Under the screen of a hotel robot, a depth camera looks out at the guest. It needs a housing in the front edge of the roof.

Datum: the middle of the notch's floor, at the roof's front face; x across, z up, mm.
- The notch in the 3 mm ABS roof is 84 wide at its floor, and its sides lean outward by 3 degrees. Above z 16 the roof slopes back at 28 degrees, and the notch's rear edge lies in this slope, 17 behind the face and at z 22 to 25. The housing closes it.
- Camera: 76 × 16, 18 deep, corners of radius 3; its face is 10 in front of the roof and its middle at z 12. It goes in from behind, and its lead leaves there.
- Window: 72 × 14 × 1.5 with 2 mm corners, middle at z 14, bonded in from the front.
- The housing may stand 15 proud of the roof at most.
- Indoors, wiped daily, in the roof's colour. 1,500 a year.

A camera that enters from behind suits an open-backed box, which also leaves a simple mould in the direction of view. I mould it in coloured ABS to match the roof and bond with it.

The box is 84 mm wide and 23 high, and stands 12 mm proud. With 2 mm walls, and a draft of 0.6 degrees narrowing it toward the front, about 1.7 mm stays free on each side of the camera and 0.7 above it. That is why the inside corners at the front are rounded by only 0.6 mm.

The front wall holds the window in a recess 1 mm deep, with 0.2 mm of play all round. Behind it the opening is 2 mm smaller on every side, which leaves a ledge for the adhesive. The camera's face lies against the back of this wall. The box reaches 17 mm behind the roof's face, where its top wall meets the lower millimetre of the notch's rear edge; at 15 mm it would end 2 mm short. This part fills the notch: its sides lean outward by 3 degrees, which makes it 86.2 mm wide at the top, and its corners are square. Beside upright sides a gap would grow to 1 mm at z 16, and rounded lower corners would leave holes 1.8 mm across. The play on each side is 0.1 mm at the back and, with the draft, 0.3 at the roof's face; the adhesive that holds the box in the roof fills it.

CAD program (CadQuery, mm):

```python
"""Camera pod. The brief's datum lies at (0, -215, 858) here; z is up, and the camera looks toward -y."""

import math
import cadquery as cq

DRAFT = 0.6
POD_W, POD_Z, POD_TOP, POD_FRONT, POD_BACK = 84, 858, 881, -227, -198
FRONT, POD_LEAN = -215, math.radians(3)  # the roof's face, and the lean of its notch's sides
POD_COVE = 0.6  # as much as the camera leaves of its inside corner
WINDOW_W = 72
WINDOW_H = 14
WINDOW_Z = 872


def prism(corners, radius, back, front):
    """The outline through corners (x, z), from back to front; it narrows by the draft toward -y."""
    sketch = cq.Sketch().polygon(corners + corners[:1])
    if radius:
        sketch = sketch.vertices().fillet(radius).reset()
    return cq.Workplane("XZ", origin=(0, back, 0)).placeSketch(sketch).extrude(back - front, taper=DRAFT)


def pod_body(inset=0.0):
    x, low, high = POD_W / 2 - inset, POD_Z + 0.05 + inset, POD_TOP - inset
    corners = [(-x, low), (x, low), (x, high), (-x, high)]
    return prism(corners, 4 - inset, POD_BACK + bool(inset), POD_FRONT + inset)


def pod_plug(inset=0.0):
    """The part behind the roof's face, which fills the notch with 0.1 of play; only its inside corners are rounded."""
    low, high = POD_Z + 0.05 + inset, POD_TOP - inset
    places = [(-1, low), (1, low), (1, high), (-1, high)]
    half = POD_W / 2 - 0.1 - inset / math.cos(POD_LEAN)
    corners = [(side * (half + math.tan(POD_LEAN) * (z - POD_Z)), z) for side, z in places]
    return prism(corners, 3 - inset if inset else 0, POD_BACK + bool(inset), FRONT + inset)


def window(grow, radius, back, front):
    return (
        cq.Workplane("XY")
        .box(WINDOW_W + 2 * grow, back - front, WINDOW_H + 2 * grow)
        .edges("|Y")
        .fillet(radius)
        .translate((0, (back + front) / 2, WINDOW_Z))
    )


pod = pod_body().union(pod_plug()).cut(pod_body(2)).cut(pod_plug(2))
pod = (
    pod.edges(
        cq.selectors.BoxSelector(
            (-POD_W, POD_FRONT + 1.99, POD_Z - 1),
            (POD_W, POD_FRONT + 2.01, POD_TOP + 1),
        )
    )
    .fillet(POD_COVE)
    .cut(window(0.2, 2.2, POD_FRONT + 1, POD_FRONT - 1))
    .cut(window(-2, 0.4, POD_FRONT + 3, POD_FRONT - 1))
)

result = pod
```
